- Lower main member of a prosthetic knee: joins the shin tube to two pivots and houses a spring-loaded piston.
- Datum: tube axis and bottom face; y rearward, z up.
- Shin tube: 30 mm, enters 32 mm, must not turn.
- Front pivot (y -17, z 63.5): two 16 × 10 mm needle bearings, 12 mm shaft; links run outside faces 44 mm apart.
- Rear pivot (y 11, z 91): two 14 × 10 mm bearings with 22 mm caps; 18 mm between them for a swinging link, whose cam, 15 mm wide, presses the piston down to about z 70.
- On the tube axis: brass sleeve, 20 mm outside, z 54 to 71; spring cup, M24 × 1, z 42 to 52, with its 24.5 mm seal below.
- At full bend the thigh plate comes down level at z 113.4, with a landing on each side over y 18 to 26, x 8.5 to 16.5: 13 kN in all, three times that once in test.
- Pivot loads: 7.5 kN down in front, 8.4 kN up behind.
- Sweat; 400 a year, light.

Two pivots, a tube and a piston bore must keep their places under several kilonewtons, at a number that pays for no die. I mill the body from 7075-T6 and anodise it.

The front boss has a radius of 13 mm, which leaves 5 mm round the bearings. Its bore is reamed right through, so both bearings line up. This cuts about 1 mm into the sleeve's seat, and the sleeve closes the opening. The rear ears have a radius of 14 mm, leaving 3 mm round the caps.

Two horns rise from the ears to take the landing. Each is 5.5 mm thick with 6.5 mm of flat, 71.5 mm² together, so kneeling gives 182 MPa. The stop test will mark them.

A 2 mm slit and an M6 screw clamp the tube. The screw lies 19.5 mm behind the axis, close to the tube, to bend the lug little. The seal bore is wider than the thread, so the tap passes.

The part in CadQuery (millimetres):

```python
"""Body."""

import math
import cadquery as cq


def rotated(vector, angle):
    """A flat vector, turned anticlockwise."""
    c, s = math.cos(math.radians(angle)), math.sin(math.radians(angle))
    return cq.Vector(vector.x * c - vector.y * s, vector.x * s + vector.y * c)


PIVOT_B = cq.Vector(-17, 63.5)
PIVOT_D = cq.Vector(11, 91)
SIDE_LINK_LENGTH, SIDE_LINK_LEAN = 86, 11.5
REAR_LINK_LENGTH, REAR_LINK_LEAN = 46, 16.5
PIVOT_A = PIVOT_B + rotated(cq.Vector(0, SIDE_LINK_LENGTH), -SIDE_LINK_LEAN)
PIVOT_C = PIVOT_D + rotated(cq.Vector(0, REAR_LINK_LENGTH), -REAR_LINK_LEAN)
FLEXION = 142  # of the thigh plate against the body
WIDTH = 44  # over boss and ears
FORK = 18  # between the ears
EAR_R = 14
EDGE_R = 1
LEAD_IN = 0.4
CLEARANCE = {3: 3.4, 5: 5.5, 6: 6.6}
FINE_PITCH = 1  # of the spring cup's thread
DRILL_POINT = 140
FRONT_D = 16
NEEDLE_D = 14
NEEDLE_PRESS = 0.03  # R6, as a drawn cup needs in aluminium
FRONT_SEAT, NEEDLE_SEAT = FRONT_D - NEEDLE_PRESS, NEEDLE_D - NEEDLE_PRESS
CAP_D = 22
CAP_SEAT_DEPTH = 2.8
CAP_SEAT_CHAMFER = 0.8
PRY_D, PRY_AT, PRY_DEPTH = 4, 12, 3.8  # a notch beside the side link lets a hook under the cap's rim
TUBE_D, TUBE_DEPTH = 30, 32  # 30 H8, for a standard 30 mm shin tube
FOOT_R, FOOT_HEIGHT, FOOT_BLEND_R = 17.8, 6, 6
NECK_R, NECK_TAPER = 19.6, 3.2
NECK_WAIST, NECK_TOP, NECK_TOP_R = 62, 88, 17  # the neck closes in again behind the ears
BOSS_R = 13
BOSS_TIP, BOSS_TIP_R = cq.Vector(-19, 50), 2.5
EAR_UNDER_R, EAR_FRONT_R = 110, 17
NECK_BLEND_R, CLAMP_BLEND_R = 5, 3
FORK_FLOOR, FORK_FLOOR_FROM = 71, -11  # it starts ahead of the piston, to let the cam's nose pass
FORK_DRAIN, FORK_DRAIN_FROM = 60, 13  # the floor steps down behind the piston
CLAMP_AT, CLAMP_R, CLAMP_WIDTH, CLAMP_EDGE_R = cq.Vector(19.5, 11), 7.2, 32, 1.5  # the screw lies close to the tube, so that it bends the lug little
CLAMP_SCREW = 6
CLAMP_SEAT = 3
CLAMP_SEAT_D = 10.6
SLIT_WIDTH, SLIT_SAW, SLIT_END = 2, 50, cq.Vector(36, 22)  # the slit ends in the saw's arc
SEAL_BORE = 24.5
SEAL_BORE_TOP = 42
CUP_THREAD, CUP_THREAD_TOP, COLLAR_SEAT = 24, 52, 54
SLEEVE_SEAT, SLEEVE_SEAT_TOP, SLEEVE_DRILL, SLEEVE_DRILL_TOP = 20, 73, 19.7, 85
PLATE_THICK = 7.5
PLATE_Z = 162.5
HORN_THICK, HORN_LENGTH, HORN_LEAN, HORN_EDGE_R, HORN_ROOT_R = 5.5, 7.5, 20, 0.5, 6
LANDING_FROM = 14
LANDING_EDGE = cq.Vector(LANDING_FROM, PLATE_Z + PLATE_THICK)
HORN_OUTSIDE = FORK / 2 + HORN_THICK


def meet(a, to_a, b, to_b):
    """The point at to_a from a and to_b from b, on the left of the way from a to b."""
    way, span = (b - a).normalized(), (b - a).Length
    along = (to_a**2 - to_b**2 + span**2) / (2 * span)
    return a + way * along + rotated(way, 90) * math.sqrt(to_a**2 - along**2)


FOLDED_A = meet(PIVOT_B, SIDE_LINK_LENGTH, PIVOT_D - rotated(PIVOT_C - PIVOT_A, -FLEXION), REAR_LINK_LENGTH)
HORN_TOP = (FOLDED_A + rotated(LANDING_EDGE - PIVOT_A, -FLEXION)).y


def belt(*wheels):
    """The face inside a belt that runs anticlockwise round (centre, radius) pairs: a negative radius is hollow, 0 a corner."""
    wheels = [(cq.Vector(centre), radius) for centre, radius in wheels]
    spans = []
    for (a, ra), (b, rb) in zip(wheels, wheels[1:] + wheels[:1]):
        sine = (ra - rb) / (b - a).Length
        lean = math.copysign(90, sine) if abs(sine) > 1 - 1e-9 else math.degrees(math.asin(sine))
        out = rotated((b - a).normalized(), lean - 90)
        spans.append((a + out * ra, b + out * rb, rotated(out, 90)))
    edges = []
    for (_, arrive, heading), (leave, end, _), (_, radius) in zip(spans[-1:] + spans, spans, wheels):
        if radius:
            edges.append(cq.Edge.makeTangentArc(arrive, heading, leave))
        if (end - leave).Length > 1e-5:
            edges.append(cq.Edge.makeLine(leave, end))
    return cq.Sketch().face(cq.Wire.assembleEdges(edges))


def across(outline, width):
    """A piece with this outline, seen from the side, and this width about the middle."""
    return cq.Workplane("YZ", origin=(-width / 2, 0, 0)).placeSketch(outline).extrude(width)


def point_height(d):
    return d / 2 / math.tan(math.radians(DRILL_POINT / 2))


def turned(*corners):
    """A solid of revolution about z through (radius, z) corners."""
    return cq.Workplane("XZ").polyline(corners).close().revolve(360, (0, 0, 0), (0, 1, 0))


def through_bore(d, length, lead_in=LEAD_IN):
    """A bore centred on z = 0 with a lead-in at both mouths."""
    r, end = d / 2, length / 2
    return turned((0, -end), (r + lead_in, -end), (r, lead_in - end), (r, end - lead_in), (r + lead_in, end), (0, end))


def pry_notch(rear, front):
    """From a rear pivot to its notch, which lies toward the front pivot."""
    return (front - rear).normalized() * PRY_AT


def ear_bore(notch):
    """The seats of two needle bearings and their caps, centred on z = 0."""
    r, floor = NEEDLE_SEAT / 2, WIDTH / 2 - CAP_SEAT_DEPTH
    half = [(r, floor - LEAD_IN), (r + LEAD_IN, floor), (CAP_D / 2, floor), (CAP_D / 2, WIDTH / 2 - CAP_SEAT_CHAMFER), (CAP_D / 2 + CAP_SEAT_CHAMFER, WIDTH / 2), (0, WIDTH / 2)]
    bore = turned(*[(r, -z) for r, z in reversed(half)], *half)
    for side in (1, -1):
        bore = bore.union(cq.Workplane("XY", origin=(notch.x, notch.y, side * WIDTH / 2)).cylinder(2 * PRY_DEPTH, PRY_D / 2))
    return bore


def on_pivot(point, x=0):
    """A plane on a crosswise axis, with z pointing out to the side."""
    return cq.Plane(origin=(x, point.x, point.y), xDir=(0, 1, 0), normal=(1, 0, 0))


def where_meet(a, b):
    """A filter for the edges along which two joined pieces meet."""

    def on_both(edge):
        middle = cq.Vertex.makeVertex(*edge.positionAt(0.5).toTuple())
        return all(piece.val().distance(middle) < 1e-3 for piece in (a, b))

    return on_both


def horn_wheels():
    """From the ear's back up over the horn, and down its ramp to the ear's top."""
    rear = cq.Vector(PIVOT_D.x + EAR_R - HORN_EDGE_R, HORN_TOP - HORN_EDGE_R)
    front, down = rear - cq.Vector(HORN_LENGTH - 2 * HORN_EDGE_R, 0), rotated(cq.Vector(0, -1), -HORN_LEAN)
    start = front + rotated(down, -90) * (HORN_EDGE_R + HORN_ROOT_R)
    nearest = start + down * (PIVOT_D - start).dot(down)
    root = nearest - down * math.sqrt((EAR_R + HORN_ROOT_R) ** 2 - (nearest - PIVOT_D).Length ** 2)
    return [(PIVOT_D, EAR_R), (rear, HORN_EDGE_R), (front, HORN_EDGE_R), (root, -HORN_ROOT_R)]


def body_outline():
    """The front boss and the ears, seen from the side."""
    under = meet(BOSS_TIP, EAR_UNDER_R - BOSS_TIP_R, PIVOT_D, EAR_UNDER_R - EAR_R)
    hollow = meet(PIVOT_B, BOSS_R + EAR_FRONT_R, PIVOT_D, EAR_R + EAR_FRONT_R)
    return belt((PIVOT_B, BOSS_R), (BOSS_TIP, BOSS_TIP_R), (under, EAR_UNDER_R), (PIVOT_D, EAR_R), (hollow, -EAR_FRONT_R))


def full_neck():
    """The neck, up to its top behind the ears."""
    waist_r = NECK_R + (NECK_WAIST - FOOT_HEIGHT) * math.tan(math.radians(NECK_TAPER))
    return (
        cq.Workplane("XZ")
        .moveTo(0, 0)
        .lineTo(FOOT_R, 0)
        .lineTo(NECK_R, FOOT_HEIGHT)
        .lineTo(waist_r, NECK_WAIST)
        .tangentArcPoint((NECK_TOP_R, NECK_TOP), relative=False)
        .lineTo(0, NECK_TOP)
        .close()
        .revolve(360, (0, 0, 0), (0, 1, 0))
        .edges(cq.selectors.NearestToPointSelector((0, 0, FOOT_HEIGHT)))
        .fillet(FOOT_BLEND_R)
    )


def lug_outline():
    return belt((CLAMP_AT, CLAMP_R), ((0, CLAMP_AT.y), CLAMP_R))


def body_skin():
    """The outside of the body, before any hole or slot."""
    lug = across(lug_outline(), CLAMP_WIDTH).faces("<X or >X").edges().fillet(CLAMP_EDGE_R)
    # The neck, cut off where it runs into the boss and the ears
    beyond = (PIVOT_D - PIVOT_B) * 2
    neck = full_neck().cut(
        cq.Workplane("YZ", origin=(-WIDTH, PIVOT_B.x, PIVOT_B.y))
        .polyline([(-BOSS_R, 0), (0, 0), (beyond.x, beyond.y), (-BOSS_R, NECK_TOP)])
        .close()
        .extrude(2 * WIDTH)
    )
    # Boss and ears, blended into the neck and trimmed to the width
    head = across(body_outline(), 2 * WIDTH)
    skin = neck.union(head).edges().filter(where_meet(neck, head)).fillet(NECK_BLEND_R)
    skin = skin.intersect(cq.Workplane("XY").box(WIDTH, 4 * WIDTH, 6 * WIDTH))
    skin = skin.faces("<X or >X").edges().fillet(EDGE_R)
    # Clamp lug
    return skin.union(lug).edges().filter(where_meet(skin, lug)).fillet(CLAMP_BLEND_R)


def fork_step(start):
    """A deeper part of the fork, seen from above."""
    return belt(((0, start + FORK / 2), FORK / 2), ((0, WIDTH), FORK / 2))


cup_core = CUP_THREAD - FINE_PITCH
body = body_skin()
# Horns of the flexion stop
body = body.union(across(belt(*horn_wheels()), 2 * HORN_OUTSIDE))
# Tube seat, the cup's seal bore and thread, the sleeve's seat
body = body.cut(
    turned(
        (0, 0), (TUBE_D / 2 + 2 * LEAD_IN, 0), (TUBE_D / 2, 2 * LEAD_IN), (TUBE_D / 2, TUBE_DEPTH),
        (SEAL_BORE / 2 + LEAD_IN, TUBE_DEPTH), (SEAL_BORE / 2, TUBE_DEPTH + LEAD_IN), (SEAL_BORE / 2, SEAL_BORE_TOP),
        (CUP_THREAD / 2, SEAL_BORE_TOP), (CUP_THREAD / 2, CUP_THREAD_TOP), (cup_core / 2, CUP_THREAD_TOP), (cup_core / 2, COLLAR_SEAT),
        (SLEEVE_SEAT / 2, COLLAR_SEAT), (SLEEVE_SEAT / 2, SLEEVE_SEAT_TOP), (SLEEVE_DRILL / 2, SLEEVE_SEAT_TOP),
        (SLEEVE_DRILL / 2, SLEEVE_DRILL_TOP), (0, SLEEVE_DRILL_TOP + point_height(SLEEVE_DRILL)),
    )
)
# Fork: level with the boss in front of the piston, deeper round it for the cam
body = body.cut(cq.Workplane("XY", origin=(0, 0, PIVOT_B.y + BOSS_R)).box(FORK, 2 * WIDTH, WIDTH, centered=(True, True, False)))
for start, floor in ((FORK_FLOOR_FROM, FORK_FLOOR), (FORK_DRAIN_FROM, FORK_DRAIN)):
    body = body.cut(cq.Workplane("XY", origin=(0, 0, floor)).placeSketch(fork_step(start)).extrude(WIDTH))
# Pivots. The front one is reamed right through, to keep its bearings in line; the sleeve closes the port that this opens in its seat.
body = body.cut(through_bore(FRONT_SEAT, WIDTH).val().moved(on_pivot(PIVOT_B).location))
body = body.cut(ear_bore(pry_notch(PIVOT_D, PIVOT_B)).val().moved(on_pivot(PIVOT_D).location))
# Clamp: the screw passes one half of the lug and draws the other
clamp_seat = on_pivot(CLAMP_AT, CLAMP_WIDTH / 2 - CLAMP_SEAT)
for d, length in (
    (CLAMP_SEAT_D, CLAMP_R),
    (CLEARANCE[CLAMP_SCREW], -(CLAMP_WIDTH / 2 - CLAMP_SEAT)),
    (CLAMP_SCREW, -(CLAMP_WIDTH + CLAMP_R)),
):
    body = body.cut(cq.Workplane(clamp_seat).circle(d / 2).extrude(length))
body = body.cut(across(belt((SLIT_END, SLIT_SAW / 2), ((SLIT_END.x, -SLIT_SAW), SLIT_SAW / 2)), SLIT_WIDTH))

result = body
```
